While a breaker's contacts are shut, its ON button must do nothing. This part turns freely on the 16 mm pole shaft, in an 8.2 mm space between two spacers, and gets in the way of a 6 mm thick finger that ON pushes straight at the shaft. Seen from the cabinet's right, angles run anticlockwise from the rear. The finger comes in at 144°. It rests 33 mm from the shaft's axis, and with the contacts open ON pushes it on to about 18 mm; a hard press gives 65 N. An 8 mm pin on the shaft's crank, at 24 mm radius, stands at 26° with the contacts open and 72° with them shut. It must push the part clear as they open. A light spring, 4 to 9 N, 6 mm across and of 0.6 mm wire, pulls downward from a point 18 mm from the axis on the front side. 300 a year.

I let the finger push at the shaft's centre, so its force makes no torque and the light spring never has to resist it. The nose is 9 mm wide and ends in an arc of 32 mm radius, 1 mm short of the finger, so it swings past freely and then blocks squarely.

The crank pin turns 46° between open and shut, so the nose stands at 98° when open and 144° when shut. The tail lies under the pin, its edge touching. An arm at 188° has a 3 mm hole for the spring, whose pull holds the tail against the pin. The spring's hook, 4.8 mm inside, can't go round the plate's full 8 mm, so this arm is milled to 3 mm outside the hub, by 2.5 mm from each face. The 3 x 2.5 mm between hole and edge is 3.9 mm across its corners, and the hook goes round that.

It is C45 plate, laser cut, 8 mm thick to cover the 6 mm finger with about 1 mm each side. Rolled plate can be 0.3 mm or more too thick and would jam in the 8.2 mm space, so the faces are ground after cutting, to 8.1 mm at most; a little under 8 mm does no harm. The 3 mm hole is too small for the laser in this plate, and is drilled. The bore is reamed to 16.03 mm in a 24 mm hub. Stress is negligible: 65 N through the 8 x 9 mm nose is about 1 MPa.

CAD program (OpenSCAD, mm):

```openscad
// Blocking lever. Its nose takes the finger's push straight into the shaft; its tail lies on the crank's pin.

$fn = 96;

function polar(radius, angle, about = [0, 0]) = about + radius * [cos(angle), sin(angle)];

function heading(a, b) = atan2(b[1] - a[1], b[0] - a[0]);

// A lever's point, once the lever is turned by angle and its pivot is put at `to`.
function turned(point, angle, to = [0, 0]) = polar(norm(point), heading([0, 0], point) + angle, to);

// Where links of these lengths from a and b meet; hand 1 is left of the line from a to b.
function elbow(a, to_a, b, to_b, hand) =
    let (span = norm(b - a))
    polar(to_a, heading(a, b) + hand * acos((to_a * to_a + span * span - to_b * to_b) / (2 * to_a * span)), a);

CARRIER_PIVOT = [242, 120];
CARRIER_OPEN = 12;
CARRIER_LUG = [-34, 105];
SLIP_BORE = 16.03;
POLE_SHAFT = [138, 262];
LATCH_ROD = [45, 190];
POLE_ARM = 32;
POLE_LINK = 48;
LUG_OPEN = turned(CARRIER_LUG, CARRIER_OPEN, CARRIER_PIVOT);
LUG_SHUT = turned(CARRIER_LUG, 0, CARRIER_PIVOT);
ARM_OPEN = elbow(POLE_SHAFT, POLE_ARM, LUG_OPEN, POLE_LINK, -1);
ARM_SHUT = elbow(POLE_SHAFT, POLE_ARM, LUG_SHUT, POLE_LINK, -1);
POLE_SWING = heading(POLE_SHAFT, ARM_SHUT) - heading(POLE_SHAFT, ARM_OPEN);
BLOCKING_R = 32;
BLOCKING_T = 8;
BLOCKING_PIN = polar(24, 26, POLE_SHAFT);
BLOCKING_EYE = polar(18, 188, POLE_SHAFT);
BLOCKING_EYE_T = 3;  // the spring's hook is 4.8 inside
PROP_FINGER = elbow(LATCH_ROD, sqrt(pow(norm(POLE_SHAFT - LATCH_ROD), 2) - pow(BLOCKING_R + 1, 2)),
                    POLE_SHAFT, BLOCKING_R + 1, 1);  // its tip moves straight at the shaft
BLOCKING_WAY = heading(POLE_SHAFT, PROP_FINGER);

// Circles at the points.
module eyes(points, d) {
    for (p = points)
        translate(p) circle(d = d);
}

// A lever's arm: two round ends and their tangents.
module arm(a, ra, b, rb) {
    hull() {
        translate(a) circle(ra);
        translate(b) circle(rb);
    }
}

way = BLOCKING_WAY - POLE_SWING;
reach = norm(BLOCKING_PIN - POLE_SHAFT);
tail = polar(reach, heading(POLE_SHAFT, BLOCKING_PIN) - asin(8 / reach));
eye = BLOCKING_EYE - POLE_SHAFT;

// The whole outline at the plate's full thickness.
module blank() {
    linear_extrude(height = BLOCKING_T)
        difference() {
            union() {
                intersection() {
                    arm([0, 0], 4.5, polar(BLOCKING_R, way), 4.5);
                    circle(BLOCKING_R, $fn = 288);
                }
                circle(12);
                arm([0, 0], 4, tail, 4);
                arm([0, 0], 4, eye, 4);
            }
            eyes([[0, 0]], SLIP_BORE);
            eyes([eye], 3);
        }
}

// The spring's arm is milled from both faces outside the hub, so that the hook goes round it.
module lever() {
    step = (BLOCKING_T - BLOCKING_EYE_T) / 2;
    difference() {
        blank();
        rotate(heading([0, 0], eye))
            for (z = [-1, BLOCKING_T - step])
                translate([12, -6, z]) cube([12, 12, step + 1]);
    }
}

lever();
```
